A deck tug's single rear wheel steers on an upright kingpin. This part holds the kingpin's bearings in a welded steel box. Heights are from the box's top face, up positive.

- The box's top plate (0 to −9.5 mm) and lower plate (−90 to −99.5 mm) each have a 140.2 mm hole on the kingpin's axis.
- Two taper bearings, 110 mm outside and 29.75 mm wide, lie at −25 to +4.75 and −132 to −102.25. The upper cup is loaded downward, the lower one upward.
- A 110 mm lip seal, 12 mm wide, lies at −145 to −133.
- A felt ring, 112 to 138 mm in diameter, rests on the top at +7.
- The wheel fork's top is at −166.
- Load: 10 kN upward, with 5 kN sideways at the deck, 680 mm below the datum.
- The bearings must line up after the box is welded. Salt spray.
- 12 a year.

The side force sets the bearing loads. The bearings' middles are 107 mm apart, so 5 kN at the deck puts about 31 kN on the lower one. I carry both in one sleeve, so that their alignment doesn't depend on two separate plates.

It is S355, which welds well to the box, turned from tube to 140 mm outside and 153 mm long. The wall round each cup is 15 mm. Between the seats the bore narrows to 98 mm, which leaves a 6 mm shoulder for each cup to push against.

Both seats are bored 109.94 mm, a 0.06 mm press on the cups. The lower one runs on to the end, so the seal goes into the same bore. Welding would pull finished seats out of line, so they are turned with stock and bored to size once the sleeve is in the box.

The part in FreeCAD (millimetres):

```python
"""Kingpin housing. z is the height above the deck; the box's top face, the brief's datum, is at z = 680."""

import FreeCAD as App
import Part
from FreeCAD import Vector

CUP_PRESS = 0.06
HUB_BEARING = (60, 110, 29.75)
KING_HOUSING_D, KING_Z0, KING_Z1, KING_SEATS = 140, 534, 687, (548, 655)


def section(*corners):
    """Half the section of a round piece: corners (radius, z) or (radius, z, chamfer)."""
    places = [Vector(c[0], 0, c[1]) for c in corners]
    points = []
    for k, corner in enumerate(corners):
        here = places[k]
        neighbours = (places[k - 1], places[(k + 1) % len(places)])
        points += [here + (n - here).normalize() * corner[2] for n in neighbours] if len(corner) > 2 else [here]
    return Part.Face(Part.makePolygon(points + points[:1]))


outside, seat, waist = KING_HOUSING_D / 2, (HUB_BEARING[1] - CUP_PRESS) / 2, 49
lower, upper = KING_SEATS[0] + HUB_BEARING[2], KING_SEATS[1]
profile = section((seat, KING_Z0, 1), (outside, KING_Z0, 1), (outside, KING_Z1, 1), (seat, KING_Z1, 1), (seat, upper), (waist, upper), (waist, lower), (seat, lower))
housing = profile.revolve(Vector(0, 0, 0), Vector(0, 0, 1), 360)

result = housing
Part.show(result)
```
